A plate inside a tiny gear motor holds the motor and keeps it at the right distance from the first gear's pin. 500,000 a year, indoor air. Positions in mm from the motor's axis, x toward the output:
- motor face: nose Ø4, 0.7 high; two M1.6 x 2 screws at (0, ±4.5) into a tapped face 1.3 thick
- pin 1, Ø1 with a pointed end, at (4.099, -2.088); it enters from below
- a turning pinion Ø2.58 passes through at (7.355, 1.706)
- pin 3, Ø1.2, at (11.006, -1.710), passes through; a steel sleeve Ø2.1 turns on the upper face there
- 1.4 screws into the housing at (8.8, -4.45) and (12.3, 4.45)
- room: x -5.5 to 14.9, y ±6.15, less two posts Ø2.9 at (-5.5, ±5.5)

The pins' moulded seats may be out of place by 0.05 mm, and the plate must still drop on.

The distance from motor to pin 1 matters most, so both are located by holes in one stamped part, 4.02 and 1.02 mm across. All the holes are pierced at one station, which fixes their spacing in the tool.

Brass C260 stamps cleanly, and nickel plating protects it from tarnish. At 0.8 mm the plate is just thicker than the motor's nose, and the 2 mm screws reach 1.2 mm into the can without passing its face.

A second round hole would fight the pins' position error. Pin 3 therefore gets a slot that points at pin 1, with 0.08 mm of travel each way, which stops rotation only. A small countersink under the hole for pin 1 finds the pin's point. The pinion's hole is 3.2 mm, 0.3 mm clear all round. The end narrows to 7.7 mm to pass between the posts.

CAD program (CadQuery, mm):

```python
"""Middle plate. The motor's axis stands at x = 7.1, y = 0 here, so take 7.1 off each x to measure from it; z runs up from the lower face."""

import math
import cadquery as cq

NOTCH_DEEP = 1.7
STAGES = [(0.2, 10, 36, 1.0), (0.2, 10, 40, 1.1), (0.2, 10, 40, 1.5), (0.3, 9, 30, 3.2)]
MOTOR_X, OUTPUT_X = 7.1, 23.7
FIRST_ANGLE, LAST_ANGLE = -27, 197  # from the motor to pin 1, from the output to pin 3
SHORT_PIN = (1.0, 4.4)
THICK_PIN = (1.2, 13)
SEAT_PLAY = 0.02
BORE_PLAY = 0.04
PLATE_T, PLATE_END, PLATE_WIDE, PLATE_R, PLATE_PASS_D = 0.8, 21.1, 12.1, 0.5, 3.2
PLATE_NECK_X, PLATE_NECK_WIDE = 3.3, 7.7
PLATE_SLOT, PLATE_SINK = 0.08, 0.15  # travel each way in the slot of pin 3; countersink under the hole of pin 1
PLATE_SCREWS = [(15.9, -4.45), (19.4, 4.45)]
PLATE_SCREW_FREE_D = 1.6
NOSE_D = 4
MOTOR_SCREW_Y = 4.5
MOTOR_SCREW_FREE_D = 1.7


def polar(length, angle):
    return cq.Vector(length * math.cos(math.radians(angle)), length * math.sin(math.radians(angle)), 0)


CENTRES = [module * (small + large) / 2 for module, small, large, _ in STAGES]
MOTOR_AXIS, OUTPUT_AXIS = cq.Vector(MOTOR_X, 0, 0), cq.Vector(OUTPUT_X, 0, 0)
PIN_1 = MOTOR_AXIS + polar(CENTRES[0], FIRST_ANGLE)
PIN_3 = OUTPUT_AXIS + polar(CENTRES[3], LAST_ANGLE)
SPAN = PIN_3 - PIN_1
SPAN_ANGLE = math.degrees(math.atan2(SPAN.y, SPAN.x))
SPREAD = math.degrees(math.acos((CENTRES[1] ** 2 + SPAN.Length ** 2 - CENTRES[2] ** 2) / (2 * CENTRES[1] * SPAN.Length)))
PIN_2 = PIN_1 + polar(CENTRES[1], SPAN_ANGLE + SPREAD)


def plate_corners():
    half = [(NOTCH_DEEP, PLATE_NECK_WIDE / 2), (PLATE_NECK_X, PLATE_NECK_WIDE / 2), (PLATE_NECK_X, PLATE_WIDE / 2), (PLATE_END, PLATE_WIDE / 2)]
    return [(x, -y) for x, y in half] + half[::-1]


def plate_holes():
    """Centre and diameter: motor nose, pin 1, the way for the second pinion, motor screws and plate screws."""
    return [((MOTOR_X, 0), NOSE_D + SEAT_PLAY), ((PIN_1.x, PIN_1.y), SHORT_PIN[0] + SEAT_PLAY), ((PIN_2.x, PIN_2.y), PLATE_PASS_D),
            *[((MOTOR_X, y), MOTOR_SCREW_FREE_D) for y in (MOTOR_SCREW_Y, -MOTOR_SCREW_Y)], *[(centre, PLATE_SCREW_FREE_D) for centre in PLATE_SCREWS]]


def plate_slot():
    """Length, width and angle of the slot of pin 3. It points at pin 1, so it clocks the plate without straining the pins."""
    wide = THICK_PIN[0] + BORE_PLAY
    return 2 * PLATE_SLOT + wide, wide, SPAN_ANGLE


plate = cq.Workplane("XY").polyline(plate_corners()).close().extrude(PLATE_T).edges("|Z").fillet(PLATE_R)
for centre, diameter in plate_holes():
    plate = plate.cut(cq.Workplane("XY").center(*centre).circle(diameter / 2).extrude(PLATE_T))
plate = plate.cut(cq.Workplane("XY").center(PIN_3.x, PIN_3.y).slot2D(*plate_slot()).extrude(PLATE_T))
plate = (
    plate.faces("<Z")
    .edges(cq.selectors.NearestToPointSelector((PIN_1.x, PIN_1.y, 0)))
    .chamfer(PLATE_SINK)
)

result = plate
```
